- Push handle of a wheeled work table, used with gloves.
- Datum: midway between two 6 mm steel tabs, on their rear faces, 818 mm above the floor.
- The tabs are 34 mm high. The handle's ends meet them square, on centres 471.2 mm apart.
- The table's top cover rises to 90 mm above the datum, and its rear edge is 1 mm in front of the tabs' rear faces.
- The grip belongs 900 to 1,050 mm above the floor. Nothing may reach more than 200 mm behind the datum.
- Load: 300 N forwards at the middle of the grip.
- 600 a year, with no money for press dies. Indoors.

One bent tube gives a smooth grip with no joints: 25.4 x 1.6 mm in S235, powder coated.

From each tab the tube runs 22 mm straight back, turns 120 degrees inwards and upwards, runs 60 mm straight, and meets the other half in a single 90 degree arch. All three bends have a 100 mm radius, so one bending tool makes them, and the straights between give it something to clamp.

The crown's centre is 137 mm above the datum, 955 mm above the floor. The arch leans forwards 45 degrees, which keeps the reach behind the tabs to 135 mm and still leaves about 63 mm between crown and top cover for a glove.

For strength I let each half take 150 N at its full lever of 273 mm: 41 N·m on 670 mm³ gives 61 MPa, far below yield.

CAD program (CadQuery, mm):

```python
"""Handle. Origin: midway between the tube's ends."""

from math import cos, radians, sin
import cadquery as cq

TUBE_D = 25.4
TUBE_WALL = 1.6
HANDLE_R = 100
HANDLE_STUB, HANDLE_RUN = 22, 60
SWEEP = 120
RUN_WAY = cq.Vector(-cos(radians(45)), cos(radians(SWEEP)), 0.5)
SWEEP_WAY = cq.Vector(RUN_WAY.x, 0, RUN_WAY.z).normalized()
HANDLE_X = (HANDLE_R + HANDLE_RUN) * -RUN_WAY.x - HANDLE_R * (1 - cos(radians(SWEEP))) * SWEEP_WAY.x

foot = cq.Vector(HANDLE_X, 0, 0)
stub = cq.Vector(HANDLE_X, HANDLE_STUB, 0)
out = stub + (cq.Vector(0, sin(radians(SWEEP)), 0) + SWEEP_WAY * (1 - cos(radians(SWEEP)))) * HANDLE_R
top = out + RUN_WAY * HANDLE_RUN
far_foot, far_stub, far_out, far_top = [cq.Vector(-v.x, v.y, v.z) for v in (foot, stub, out, top)]
return_way = cq.Vector(RUN_WAY.x, -RUN_WAY.y, -RUN_WAY.z)

path = cq.Wire.assembleEdges([
    cq.Edge.makeLine(foot, stub),
    cq.Edge.makeTangentArc(stub, cq.Vector(0, 1, 0), out),
    cq.Edge.makeLine(out, top),
    cq.Edge.makeTangentArc(top, RUN_WAY, far_top),
    cq.Edge.makeLine(far_top, far_out),
    cq.Edge.makeTangentArc(far_out, return_way, far_stub),
    cq.Edge.makeLine(far_stub, far_foot),
])

result = (
    cq.Workplane("XZ")
    .center(HANDLE_X, 0)
    .circle(TUBE_D / 2)
    .circle(TUBE_D / 2 - TUBE_WALL)
    .sweep(path)
)
```
